- Inside a robot's elbow, loose cables lie beside two shafts that turn at up to 6,000 rpm. This part keeps them apart.
- Datum: a gear case's front face, where shaft A leaves it. Shaft A is 12 mm thick. Shaft B runs parallel, 44.25 mm away; it is 25 mm thick at the case and tapers to 16 mm within 6 mm.
- M4 threads in the case lie midway between the shafts, 23 mm to either side.
- From 229 mm on, shaft A runs in a slowly turning sleeve, 16 mm outside.
- Shaft B enters a 22 mm hole in a bulkhead at 271 mm. A shaft seal sits 4 mm inside.
- A 6 mm cable winds in loose turns round shaft A, at 23 mm radius, from 171 mm to about 237 mm. The turns must open and close freely.
- Quantity: 120 a year.

Each shaft gets a closed tube, and both tubes grow from one hood on the gear case. Printing in PA12 makes this as a single piece, 274 mm long. A mould would need two long, thin cores, which 120 a year don't repay.

The tube round shaft A is 18 mm inside and 22 mm outside. It ends at 239 mm, so it laps over the turning sleeve by 10 mm with 1 mm of play. The tube round shaft B is 20 mm inside, 2 mm clear of the shaft. Its 21.7 mm nose rests in the bulkhead's hole and holds up the far end.

The hood is 11 mm high, with 3 mm walls, and covers shaft B's thick end. Two ears take the screws.

A 3 mm web ties the tubes together, but only up to 152 mm. Farther on it would cross the path of the wound cable, which starts at 171 mm.

CAD program (build123d, mm):

```python
"""Drive guard. X runs along the shafts, and the gear case's front face, the brief's datum, lies at x = -47.
Shaft A (J5 in the names) is on the X axis, and shaft B (J4) at y = -44.25. The nose of shaft B's tube rests in the bulkhead."""

from collections import namedtuple
from build123d import *

X = Vector(1, 0, 0)
Y = Vector(0, 1, 0)
CLEARANCE = {3: 3.4, 4: 4.5, 5: 5.5, 6: 6.6, 8: 9, 10: 11, 12: 13.5, 16: 17.5}
LEAD_IN = 0.5
BONDED = 0.03  # play of ground and turned seats for retaining compound
Holes = namedtuple("Holes", "kind face spots d depth pitch extra sink point", defaults=(0, 0, None, 0))
Seat = namedtuple("Seat", "face steps")
Gear = namedtuple("Gear", "module teeth width bore key hub")


def facing(way, x=0, y=0, z=0):
    """A plane through a point that looks along one of the axes."""
    return Plane((x, y, z), x_dir=Y if way.X else X, z_dir=way)


def clear(face, spots, size, depth, sink=None):
    """Clearance holes; sink: (diameter, depth) of a counterbore, or (diameter, 0) of a countersink."""
    return Holes("drill", face, spots, CLEARANCE[size], depth, sink=sink)


def housing(bearing):
    """The seat of a ball bearing's outer ring: M7, or with play for retaining compound."""
    d = BEARINGS[bearing][1]
    return d + BONDED if bearing in SLID_IN else d - (0.01 if d <= 50 else 0.02)


def centres(*gears):
    return sum(gear.module * gear.teeth for gear in gears) / 2


J4_PINION = Gear(1.5, 19, 16, 12, 4, (17, 3))
J4_WHEEL = Gear(1.5, 40, 14, 46, 0, None)
BEARINGS = {"6813": (65, 85, 10), "6005": (25, 47, 12), "6001": (12, 28, 8), "6900": (10, 22, 6), "6801": (12, 21, 5), "6808": (40, 52, 7), "71804": (20, 32, 7)}
SLID_IN = ("6813", "6005", "6808")  # pressed on beside the reducers' wheels, they slide into their seats, where a removable retaining compound holds them
ELBOW_BACK = -80
WRIST_MOTOR_SIDE = centres(J4_PINION, J4_WHEEL)
J4_BEARING_AT = 234
J4_LUG = (224, -23, 44)
J4_SEAL = (16, 24, 5)
BULKHEAD_FRONT = J4_BEARING_AT + BEARINGS["6001"][2]
J4_BEARING_SEAT = Seat(facing(X, BULKHEAD_FRONT, -WRIST_MOTOR_SIDE), [(housing("6001"), BEARINGS["6001"][2]), (J4_SEAL[1], BEARINGS["6001"][2] + 1 + J4_SEAL[2])])
J4_SHAFT_HOLE = Holes("drill", J4_BEARING_SEAT.face, [(0, 0)], 22, J4_BEARING_SEAT.face.origin.X - J4_LUG[0])
GEAR_CASE = (146, 70, 33, 24)
HOOD, HOOD_WALL, HOOD_SCREWS, HOOD_EAR = (36, 11), 3, [(-WRIST_MOTOR_SIDE / 2, -23), (-WRIST_MOTOR_SIDE / 2, 23)], (10, 5)
J4_SHROUD, J5_SHROUD, SHROUD_WEB, SHROUD_NOSE = (24, 20, J4_LUG[0] - 1), (22, 18, 192), 105, (J4_SHAFT_HOLE.d - 0.3, 18.5, 4)


def chamfered(profile):
    """The corners of a half section, with its chamfers cut."""
    points = []
    for k, (r, z, *cut) in enumerate(profile):
        here = Vector(r, z)
        ends = [Vector(*profile[(k + step) % len(profile)][:2]) for step in (-1, 1)]
        points += [tuple(here + (end - here).normalized() * cut[0])[:2] for end in ends] if cut and cut[0] > 0 else [(r, z)]
    return points


def outline(points, plane=Plane.XY):
    with BuildSketch(plane) as sketch:
        with BuildLine():
            Polyline(*points, close=True)
        make_face()
    return sketch.sketch


def rounded(points, plane=Plane.XY):
    """A polygon of (x, y, corner radius)."""
    with BuildSketch(plane) as sketch:
        add(outline([p[:2] for p in points]))
        for x, y, radius in points:
            if radius:
                fillet(sketch.vertices().sort_by_distance((x, y))[0], radius)
    return sketch.sketch


def half(profile):
    rounds = {(r, z): -cut[0] for r, z, *cut in profile if cut and cut[0] < 0}
    return rounded([(*point, rounds.get(point, 0)) for point in chamfered(profile)], Plane.XZ)


def disc(plane, d):
    with BuildSketch(plane) as sketch:
        Circle(d / 2)
    return sketch.sketch


def slab(plane, x, y, corner=0):
    with BuildSketch(plane) as sketch:
        RectangleRounded(x, y, corner) if corner else Rectangle(x, y)
    return sketch.sketch


def round_body(profile, plane=Plane.XY):
    with BuildPart() as body:
        revolve(half(profile), Axis.Z)
    return plane.location * body.part.solid()


def bore(*features):
    """Cuts patterns of holes and stepped seats into the part that is being built."""
    for feature in features:
        if isinstance(feature, Seat):
            profile, top = [(0, 0)], 0
            for d, depth in feature.steps:
                profile += [(d / 2 + LEAD_IN, -top), (d / 2, -top - LEAD_IN), (d / 2, -depth)]
                top = depth
            tool, spots = round_body([*profile, (0, -top)]), [(0, 0)]
        else:
            r, core, end = feature.d / 2, (feature.d - feature.pitch) / 2, -feature.depth - feature.extra
            if feature.sink and feature.sink[1]:
                mouth = [(0, 0), (feature.sink[0] / 2, 0), (feature.sink[0] / 2, -feature.sink[1]), (r, -feature.sink[1])]
            elif feature.sink:
                mouth = [(0, 2), (feature.sink[0] / 2 + 2, 2), (r, r - feature.sink[0] / 2)]
            else:
                mouth = [(0, 0), (r, 0)]
            shank = [(r, -feature.depth), (core, -feature.depth), (core, end)] if feature.pitch and feature.extra else [(r, end)]
            tool, spots = round_body([*mouth, *shank, (0, end - feature.point)]), feature.spots
        add([feature.face.location * Pos(*spot) * tool for spot in spots], mode=Mode.SUBTRACT)


sole = facing(X, ELBOW_BACK + GEAR_CASE[2])
middle, roof_at = facing(X, sole.origin.X, -WRIST_MOTOR_SIDE / 2), sole.origin.X + HOOD[1] - HOOD_WALL
with BuildPart() as guard:
    with BuildSketch(middle) as hood:
        SlotCenterToCenter(WRIST_MOTOR_SIDE, HOOD[0])
    extrude(hood.sketch, HOOD[1])
    with BuildSketch(middle) as ears:
        SlotCenterToCenter(2 * HOOD_SCREWS[1][1], HOOD_EAR[0], rotation=90)
    extrude(ears.sketch, HOOD_EAR[1])
    with BuildSketch(middle) as room:
        SlotCenterToCenter(WRIST_MOTOR_SIDE, HOOD[0] - 2 * HOOD_WALL)
    extrude(room.sketch, HOOD[1] - HOOD_WALL, mode=Mode.SUBTRACT)
    extrude(slab(facing(X, roof_at, -WRIST_MOTOR_SIDE / 2), WRIST_MOTOR_SIDE, HOOD_WALL), SHROUD_WEB - roof_at)
    for y, (outside, inside, end) in ((-WRIST_MOTOR_SIDE, J4_SHROUD), (0, J5_SHROUD)):
        extrude(disc(facing(X, roof_at, y), outside), end - roof_at)
        bore(Seat(facing(-X, roof_at, y), [(inside, end - roof_at)]))
    outside, inside, length = SHROUD_NOSE
    add(round_body([(J4_SHROUD[1] / 2, -6), (outside / 2, -6), (outside / 2, length, LEAD_IN), (inside / 2, length), (inside / 2, -2)], facing(X, J4_SHROUD[2], -WRIST_MOTOR_SIDE)))
    bore(clear(sole.offset(HOOD_EAR[1]), HOOD_SCREWS, 4, HOOD_EAR[1]))

result = guard.part
```
